A thin slotted screen carries a filter membrane under vacuum, but can't span its drain hole unaided. This part holds it up. Heights are from the ledge it stands on.

- The ledge runs from the 16 mm drain hole out to a pocket wall 20 mm across and 0.4 mm high.
- The screen's flat underside lies at 2 mm and reaches 19.6 mm diameter; beyond that it bends down.
- Its slots run along circles, are 3.1 to 3.8 mm long and reach 19.2 mm diameter. The innermost three lie between 2.9 and 3.8 mm diameter. The screen may be fitted at any angle, and no slot may be blocked.
- Load: 30 N, spread over the screen.
- Drops in and comes out by hand; rinsed with water or ethanol, steamed at 134 °C.
- Quantity: 2,000 a year.

The slots follow circles, so bars that cross them should be radial and much narrower than a slot is long. Eight spokes 1 mm wide do that: every slot stays partly open, whatever the angle, though the innermost three only just. I leave off any outer rim, which would lie under the outermost slots.

It is a flat star, laser cut from 2 mm stainless 316 sheet, so the sheet's thickness sets the screen's height. Tumbling takes off the burrs.

The spokes reach 9.8 mm from the centre. That ends them where the screen's bend begins, leaves 0.2 mm to the pocket wall, and gives each tip 1.8 mm of ledge. Each spoke carries 3.75 N. Taken as evenly spread over the 8 mm to the ledge, that is 15 N·mm at the middle, or 22.5 MPa in a 1 × 2 mm section. The roots have 0.2 mm radii.

CAD program (OpenSCAD, mm):

```openscad
// Underdrain.

$fn = 96;

POCKET_D = 20;
UNDERDRAIN_T = 2;
SPOKES = 8;
SPOKE_L = POCKET_D / 2 - 0.2;  // the tips end under the screen's flat, short of its bend
SPOKE_W = 1;
SPOKE_ROOT = 0.2;

module star() {
    // fillets the roots between the spokes, leaves the tips sharp
    offset(r = -SPOKE_ROOT)
        offset(delta = SPOKE_ROOT)
            for (i = [0 : SPOKES - 1])
                rotate(i * 360 / SPOKES)
                    translate([0, -SPOKE_W / 2])
                        square([SPOKE_L, SPOKE_W]);
}

module underdrain() {
    linear_extrude(height = UNDERDRAIN_T)
        star();
}

underdrain();
```
